- What it is: the right half of a small camera housing that tilts in a drone's gimbal.
- Datum: the pitch axis at the housing's middle plane. Distances are to the right, ahead and up, in mm.
- Yoke: inner face 24.5 to the right, back 28.5 behind. Ground: 32.5 below.
- Pitch bearing: 4 × 9 × 4, on the axis, fitted from outside and glued.
- Left half: meets this one in the middle plane. Two 2.2 × 9.5 screws enter from the right, at 15 behind, 7 up and at 12 ahead, 11.5 down. Its bosses for them, 4.8 across, stand 1 past the middle plane into this half.
- Camera module: 19 wide, lens barrel 10 in diameter, 7 above the axis.
- Front frame: 32 × 38, glued on 20.5 ahead.
- Balance weight: a 22 × 6 disc, glued inside with its centre 2.4 behind and 3.2 down. Its bore is 12.1, on the axis and countersunk to 13 at both ends; a 2.6 hole sets its angle and must lie 6.1 behind and 8.3 down.
- Load under 3.5 N. Outdoors.
- 2,000 a year.

The housing turns in a tight yoke close to the ground, so its outside follows the turning circle: a bulging drum of 24.5 mm radius about the pitch axis, which ends flat 21.5 mm to the right. That leaves 3 mm to the yoke's side and 4 mm to its back. A flat snout in front carries the frame.

I mould it in PC-ABS with 1.3 mm walls, because the load is small and a light shell is easier to balance. The drum leans 1.5° at the seam for draft.

The bearing's seat is 9.16 mm wide at the mouth, tapering slightly, which leaves room for glue. The boss round it is 12 mm across and also locates the balance weight by its bore; the disc itself sits off centre. A 2.4 mm peg sets the weight's angle, so it can't be glued in turned.

The screw heads sink into towers and bear 3 mm from the seam. A small rib reaches in to the camera module's side and holds it in place.

CAD program (build123d, mm):

```python
"""Camera shell right. From the pitch axis at the middle plane, x runs to the left, y to the rear and z up.
The half is drawn toward +x and mirrored to the right at the end."""

import math
from build123d import *

GIMBAL_MOTOR_D = 27
GIMBAL_MOTOR_LENGTH = 9
GIMBAL_MOTOR_HOLES = 14
ARM_SHEET = 1.5
YOKE_HALF = 24.5
LEAD_HOLE = 7
CAMERA_R, CAMERA_HALF, CAMERA_SIDE_R, CAMERA_WALL = 24.5, 21.5, 17, 1.3
FACE_SIZE, FACE_CORNER, FACE_Y, LENS_Z = (32, 38), 9, -20.5, 7
MODULE_SIZE, MODULE_Y = (19, 14), 0.5  # width and depth of the camera module, and its middle
WEIGHT_TURN = -54
BEARING_BOSS, WEIGHT_PEG = 12, (2.4, 10.3)  # diameter of the peg that clocks the weight, and its distance from the axis
CAMERA_SCREWS = [(15, 7), (-12, -11.5)]  # y, z
PILOT, CLEAR, HEAD_ROOM, BOSS = 1.8, 2.4, 4.8, 4.8  # for 2.2 mm thread-forming screws
CAMERA_ROUND = 0.7


def slope(degrees):
    return math.tan(math.radians(degrees))


def block(x0, x1, y0, y1, z0, z1):
    return Solid.make_box(abs(x1 - x0), abs(y1 - y0), abs(z1 - z0), Plane((min(x0, x1), min(y0, y1), min(z0, z1))))


def pin(start, end, d, draft=0.0):
    """A round boss or hole, d across at its start, that narrows toward its end by the draft."""
    way = Vector(end) - Vector(start)
    place = Plane(start, z_dir=way)
    if draft:
        return Solid.make_cone(d / 2, d / 2 - way.length * slope(draft), way.length, place)
    return Solid.make_cylinder(d / 2, way.length, place)


def outline(points, radius=0.0):
    """A flat face through corners (u, v) or (u, v, radius)."""
    with BuildSketch() as sketch:
        Polygon(*[p[:2] for p in points], align=None)
        for p in points:
            if r := p[2] if len(p) > 2 else radius:
                fillet(sketch.vertices().sort_by_distance((*p[:2], 0))[0], r)
    face = sketch.sketch.face()
    return face if face.normal_at().Z > 0 else -face


def rounded(u0, u1, v0, v1, radius=0.0):
    return outline([(u0, v0), (u1, v0), (u1, v1), (u0, v1)], radius)


def prism(face, plane, start, end, draft=0.0):
    """The face carried along the plane's normal from start to end; its sides lean in by the draft."""
    if not draft:
        return Solid.extrude(plane.offset(start) * face, plane.z_dir * (end - start))
    solid = Solid.extrude_taper(face, (0, 0, abs(end - start)), draft)
    return plane.offset(start) * (solid if end > start else solid.mirror(Plane.XY))


def sharp_edges(part, inside=False):
    """The edges at which two faces meet in a sharp outside corner, or in a sharp inside one."""
    sides, found = {}, ShapeList()
    for face in part.faces():
        for edge in face.edges():
            sides.setdefault(edge, []).append(face.normal_at(edge @ 0.5))
    for edge, normals in sides.items():
        if normals[0].get_angle(normals[-1]) > 20 and (normals[0].cross(normals[-1]).dot(edge % 0.5) < 0) == inside:
            found.append(edge)
    return found


def blunted(shape, radius, mouth):
    """A room or spigot with every outside corner rounded but those that lie in the plane of its mouth."""
    with BuildPart() as part:
        add(shape)
        fillet([edge for edge in sharp_edges(part.solid()) if abs(mouth.to_local_coords(edge @ 0.5).Z) > 0.01], radius)
    return part.part


PITCH_SEAT = YOKE_HALF - GIMBAL_MOTOR_LENGTH


def motor_face(turn=0):
    """Holes for a gimbal motor: two M2 screws and the hollow shaft's leads."""
    with BuildSketch() as holes:
        Circle(LEAD_HOLE / 2)
        with PolarLocations(GIMBAL_MOTOR_HOLES / 2, 2, turn):
            Circle(1.1)
    return holes.sketch


def camera_body(wall=0.0):
    """Half of the camera's ball and snout or, with a wall, the room in it."""
    r, half, side, (wide, high) = CAMERA_R - wall, CAMERA_HALF - wall, CAMERA_SIDE_R - wall * 0.6, (FACE_SIZE[0] / 2 - wall, FACE_SIZE[1] / 2 - wall)
    with BuildPart() as body:
        with BuildSketch():
            with BuildLine():
                TangentArc((0, r), (half, side), tangent=(1, -slope(1.5)))
                Polyline((half, side), (half, 0), (0, 0), (0, r))
            make_face()
        revolve(axis=Axis.X)
        snout = prism(outline([(0, -high), (wide, -high + 0.3, FACE_CORNER - wall), (wide, high - 0.3, FACE_CORNER - wall), (0, high)]), Plane.XZ, 0, 30)
        add(snout)
        add(prism(outline([(0, FACE_Y + wall), (30, FACE_Y + wall + 30 * slope(0.55)), (30, 30), (0, 30)]), Plane.XY, -30, 30), mode=Mode.INTERSECT)
    return body.part


def lens_hole():
    return pin((0, FACE_Y - 40, LENS_Z), (0, FACE_Y + 3, LENS_Z), 10.1)


def camera_shell(way):
    """The half that takes the pitch motor (1) or the pitch bearing (-1); both are drawn toward +x."""
    inner = CAMERA_HALF - CAMERA_WALL + 0.3
    with BuildPart() as room:
        add(camera_body(CAMERA_WALL))
        if way < 0:  # towers round the screws' heads, and the bearing's boss
            add([*(pin((inner, y, z), (-1, y, z), 7.7, 0.6) for y, z in CAMERA_SCREWS), pin((inner, 0, 0), (CAMERA_HALF - 5.2, 0, 0), BEARING_BOSS, 1)], mode=Mode.SUBTRACT)
    with BuildPart() as shell:
        add(camera_body())
        add(blunted(room.part, CAMERA_ROUND, Plane.YZ), mode=Mode.SUBTRACT)
        clip = camera_body(CAMERA_WALL / 2).fuse(block(-2, 1, -17.8, 17.8, -17.8, 17.8))
        if way > 0:
            add([pin((inner, y, z), (-1, y, z), BOSS + 0.45, 0.6) & clip for y, z in CAMERA_SCREWS])
        add(prism(rounded(MODULE_Y - 5, MODULE_Y + 5, LENS_Z + 6.2, LENS_Z + 7.6), Plane.YZ, inner, MODULE_SIZE[0] / 2, 0.6) & clip)  # holds the camera module
        add(lens_hole(), mode=Mode.SUBTRACT)
        if way > 0:
            add(pin((inner, 0, 0), (PITCH_SEAT - ARM_SHEET, 0, 0), GIMBAL_MOTOR_D + 4, 1))
            add(pin((CAMERA_HALF, 0, 0), (PITCH_SEAT, 0, 0), GIMBAL_MOTOR_D + 1.3, 1), mode=Mode.SUBTRACT)
            extrude(Plane.YZ.offset(PITCH_SEAT) * motor_face(90), amount=-ARM_SHEET, mode=Mode.SUBTRACT)
            add([pin((-1, y, z), (8, y, z), PILOT + 0.08, 0.5) for y, z in CAMERA_SCREWS], mode=Mode.SUBTRACT)
        else:
            (peg, reach), turn = WEIGHT_PEG, math.radians(WEIGHT_TURN)
            y, z = reach * math.cos(turn), reach * math.sin(turn)
            add(pin((inner, y, z), (inner - 3, y, z), peg))
            add([pin((CAMERA_HALF, 0, 0), (CAMERA_HALF - 4, 0, 0), 9.16, 0.55), pin((10, 0, 0), (30, 0, 0), 7.6)], mode=Mode.SUBTRACT)
            for y, z in CAMERA_SCREWS:
                add([pin((23, y, z), (3, y, z), HEAD_ROOM + 0.3, 0.6), pin((4, y, z), (0, y, z), CLEAR), pin((1, y, z), (-1, y, z), BOSS + 0.2)], mode=Mode.SUBTRACT)
    return shell.part


part = camera_shell(-1)

with BuildPart() as other:
    add(part.mirror(Plane.YZ))

result = other.part
```
